Two uprights guide the front end of a lifting work deck and carry a crossbar with the controls. Design the upright. Heights are above the chassis floor, in mm.

- Foot plate: 0 to 15, bored 42.8, to be welded from both sides.
- Deck guides: bore 43.4, lined with low-friction strip; they travel from 117 to 821.
- Tie plates between the uprights: 822–902 and 1204–1344.
- Crossbar: pipe of 42.4 outside diameter, axis at 1459, resting across the top. It has a 12 mm hole in its underside over each upright, and its ends stay open until it is galvanised.
- Bending at the foot with the deck laden off centre and braking: 1,060 N·m, estimated.
- Stands outdoors; dirt sticks to it, and the strips must run on its finished surface.
- 50 a year.

Guide and foot call for a round post of 42.4 mm, a stock pipe size. Bending settles the wall. At 6 mm the section modulus is 5.5 cm³ and 1,060 N·m gives 193 MPa, against S355's yield of 355. At 3.2 mm it would be 295 MPa, too little reserve for a load that comes back every day.

The pipe is sawn to 1,442 mm. It starts 4 mm above the floor, inside the foot plate's bore, which leaves a recess for the lower weld. The top is coped to a radius of 21.2 mm, so the crossbar lies in a saddle and can be welded all round.

There are no holes along the length. The guide strips need an unbroken surface, and a hole would weaken the pipe. Hot-dip zinc protects it, inside too: the mast is dipped after welding, and air and zinc pass through the post's open foot and the crossbar's 12 mm hole. The guide's 0.5 mm of play a side leaves room for the coating.

The model, in CadQuery:

```python
"""Mast post, lying along x. Its lower end is x = 0, 4 mm above the chassis floor; the crossbar runs along z.

FRAME_TOP, FLOOR_TOP, POST_Z and MAST_TOP (the crossbar's axis) are heights above the ground; the chassis floor is at 504.
"""

import math
import cadquery as cq

MAST_PIPE = (42.4, 3.2)
POST_PIPE = (42.4, 6)
FLOOR_T = 4
FRAME_TOP = 500
FLOOR_TOP = FRAME_TOP + FLOOR_T
MAST_TOP = 1963
FOOT_RECESS = 4
POST_Z = FLOOR_TOP + FOOT_RECESS


def pipe(section, x0, x1):
    return (
        cq.Workplane("YZ", origin=(x0, 0, 0))
        .circle(section[0] / 2)
        .circle(section[0] / 2 - section[1])
        .extrude(x1 - x0)
    )


def cross_rod(d, place, size=200):
    return cq.Workplane("XY", origin=place).circle(d / 2).extrude(size / 2, both=True)


def coped_end(section, onto):
    """How far short of the other pipe's axis a pipe is sawn before it is coped."""
    return math.ceil(math.sqrt((onto[0] / 2) ** 2 - (section[0] / 2 - section[1]) ** 2)) + 1


post = pipe(POST_PIPE, 0, MAST_TOP - POST_Z - coped_end(MAST_PIPE, MAST_PIPE))
post = post.cut(cross_rod(MAST_PIPE[0], (MAST_TOP - POST_Z, 0, 0)))

result = post
```
